- Air inlet in the sloping side of a rover's body; holds a filter and a fan.
- Datum: u along the side from mid-length, v up the slope from its foot, depth inward from the sheet's outer face.
- The 1.5 mm sheet has an opening with corners (−64, 6), (81, 6), (84, 41), (75, 54) and (−45, 54), rounded to 5 mm, then cut 0.4 mm larger all round.
- Filter: foam pad 114 × 38.6 × 3 mm, with four 7.8 mm round cut-outs on a 32 mm square for the fan's fixings; changed from inside.
- Fan: 40 × 40 × 10 mm, with a 37 mm throat and an 18 mm hub. Four M3 screws on a 32 mm square hold it on a 117 × 42 mm plate, centred at (8, 30), 14.5 mm deep.
- Dust and tyre splash; visible from outside.
- 100 a year.

Grille, filter frame and fan mount all meet here, so I print them as one piece in PA12 powder and paint it. A 1.5 mm thick front fills the opening flush with the sheet. Behind it a 2 mm flange, 3 mm wider all round, gives a face to bond to the sheet's inside.

Eight slots of 38 by 4.5 mm, in two groups of four, come to about 1,330 mm². The fan's bosses cover some 36 mm² of the middle two, which leaves about 1,300 mm² open. The fan's throat less its hub is 820 mm², so the grille isn't the narrow point. The slots lean 4°.

A rim behind the slots surrounds the filter and reaches back to the fan's plate, which closes it. The pad is tucked under four lips. Behind it 8 mm stay free, so the small fan draws through all eight slots and not just those in front of it. Four 7.5 mm bosses inside the rim take M3 inserts for the fan's screws.

The part in CadQuery (millimetres):

```python
"""Left vent."""

import cadquery as cq

thin = 1.5
vent_outline = [(-64, 6), (81, 6), (84, 41), (75, 54), (-45, 54)]  # u along the side, and v up the slope
vent_slots = [start + 13 * k for start in (-43, 20) for k in range(4)]
vent_slot, vent_lean, vent_t = (38, 4.5, 30), 4, 3.5  # length, width and middle of a slot
filter_size, filter_t, fan_seat = (114, 38.6), 3, 14.5  # the fan's plate stands 8 off the filter, so that the fan draws through all eight slots
filter_lip, filter_lip_x = (24, 2), 38  # the filter is tucked under four lips
plenum_size = (117, 42)  # the rim round the filter, which the fan's plate closes
fan_at = (8, 30)
fan_holes = 32


def at_fan(z):
    return cq.Workplane("XY", origin=(*fan_at, z))


def rounded_block(size, radius):
    """A block with rounded corners, from the flange down to the fan's seat."""
    return at_fan(-vent_t).rect(*size).extrude(vent_t - fan_seat).edges("|Z").fillet(radius)


def rods(diameter, length):
    """Cylinders that reach up from the fan's seat: bosses, or the tools for holes."""
    return at_fan(-fan_seat).rarray(fan_holes, fan_holes, 2, 2).circle(diameter / 2).extrude(length)


plate = cq.Workplane("XY").polyline(vent_outline).close().extrude(-thin).edges("|Z").fillet(5)
flange = (
    cq.Workplane("XY", origin=(0, 0, -thin))
    .polyline(vent_outline)
    .close()
    .offset2D(3, "intersection")
    .extrude(thin - vent_t)
    .edges("|Z")
    .fillet(5 + 3)
)
slots = (
    cq.Workplane("XY")
    .pushPoints([(u, vent_slot[2]) for u in vent_slots])
    .slot2D(*vent_slot[:2], angle=90 + vent_lean)
    .extrude(-vent_t)
)
plenum = rounded_block(plenum_size, 4.5).cut(rounded_block(filter_size, 3))
lips = (
    at_fan(-vent_t - filter_t)
    .rarray(2 * filter_lip_x, filter_size[1] - filter_lip[1], 2, 2)
    .rect(*filter_lip)
    .extrude(-filter_lip[1])
)

result = (
    plate.union(flange)
    .cut(slots)
    .union(plenum)
    .union(lips)
    .union(rods(7.5, fan_seat - vent_t + 1))
    .cut(rods(4, 5.3))
)
```
